We read a robot joint's output angle from a magnetic ring on a slow tube, under 30 rpm. This part holds the ring. Take the circuit board's rear face as zero.

- Ring: 50 × 64 × 1 mm, front face at 1.4 mm. Its front must stay open to the sensor.
- Tube: 34.98 mm outside. A retaining ring on it ends at 2.4 mm and serves as the stop. Two flats, 3 mm wide and 17.2 mm from the axis, are at 45° to each side of 0°, centred at 5.2 mm.
- Behind: a ball bearing starts at 7.6 mm.
- Around: a fixed wall of 67.5 mm bore.

The angle must not slip when the joint reverses, and the depot has to be able to take the part off and put it back. 800 a year.

Removable but unable to slip: that points to set screws on the tube's flats. Two M2.5 × 4 screws at 90° push the hub to one side of its close bore and lock its angle.

They need wall, so the sleeve is 44 mm outside, 4.5 mm thick. It ends at 7.2 mm, 0.4 mm short of the bearing. Its front face rests on the retaining ring, which brings back the same sensor gap after service without measuring.

The magnetic ring is glued against a 1.4 mm disc, inside a lip 1 mm thick. Holding it by its outside leaves the middle free for the retaining ring. The lip stops 0.2 mm short of the ring's face, so nothing stands nearer the sensor. At 66 mm the disc clears the wall by 0.75 mm.

It is turned from non-magnetic 6061, with bore and ring seat in one chucking.

The part in CadQuery (millimetres):

```python
"""Output encoder hub.

z = 0 is the lip's front, 1.6 mm behind the board's rear face; z runs to the rear, away from the joint's output, and 0 degrees is on x.
Names that end in _Y are stations on the joint's own scale, where the board's rear face is at 86.6.
"""

import cadquery as cq

SLIP = 0.02  # the magnetic ring's play in its seat, on the diameter
DEBURR = 0.2
EDGE = 0.3
TUBE_BEARING = (35, 44, 5)
TUBE_D = TUBE_BEARING[0]
SCALE = (50, 64, 1)  # nonius ring, 64 pole pairs
READ_HEIGHT = 1.4  # a chip of 0.9 and a gap of 0.5, good from 0.3 to 0.7
BOARD_Y, BOARD_T = 85, 1.6
BOARD_END_Y = BOARD_Y + BOARD_T
OUTPUT_SCALE_Y = BOARD_END_Y + READ_HEIGHT
OUTPUT_SCALE_END_Y = OUTPUT_SCALE_Y + SCALE[2]
OUTPUT_HUB_Y, OUTPUT_DISC_D, OUTPUT_DISC_END_Y, OUTPUT_SLEEVE_D, OUTPUT_HUB_END_Y = 88.2, 66, 90.4, 44, 93.8
GRUB = 2.5
GRUB_L = 4
GRUB_Y = 91.8
GRUB_ANGLES = (-45, 45)

# disc and sleeve, with the tube's bore and the ring's seat from the front
hub = (
    cq.Workplane("XY")
    .circle(OUTPUT_DISC_D / 2)
    .extrude(OUTPUT_DISC_END_Y - OUTPUT_HUB_Y)
    .faces(">Z")
    .workplane()
    .circle(OUTPUT_SLEEVE_D / 2)
    .extrude(OUTPUT_HUB_END_Y - OUTPUT_DISC_END_Y)
    .faces("<Z")
    .workplane()
    .cboreHole(TUBE_D, SCALE[1] + SLIP, OUTPUT_SCALE_END_Y - OUTPUT_HUB_Y)
)

# both ends of the bore, the sleeve's rim and the lip
hub = hub.faces("%PLANE").faces(">Z[1]").edges(cq.selectors.RadiusNthSelector(0)).chamfer(EDGE)
hub = hub.faces(">Z").edges().chamfer(EDGE)
hub = hub.faces("<Z").edges(cq.selectors.RadiusNthSelector(0)).chamfer(DEBURR)
hub = hub.faces("<Z").edges(cq.selectors.RadiusNthSelector(-1)).chamfer(EDGE)

# radial grub screw holes
grub_hole = (
    cq.Workplane("YZ", origin=(OUTPUT_SLEEVE_D / 2, 0, GRUB_Y - OUTPUT_HUB_Y))
    .circle(GRUB / 2)
    .extrude(-(GRUB_L + 1))
)
for angle in GRUB_ANGLES:
    hub = hub.cut(grub_hole.rotate((0, 0, 0), (0, 0, 1), angle))

result = hub
```
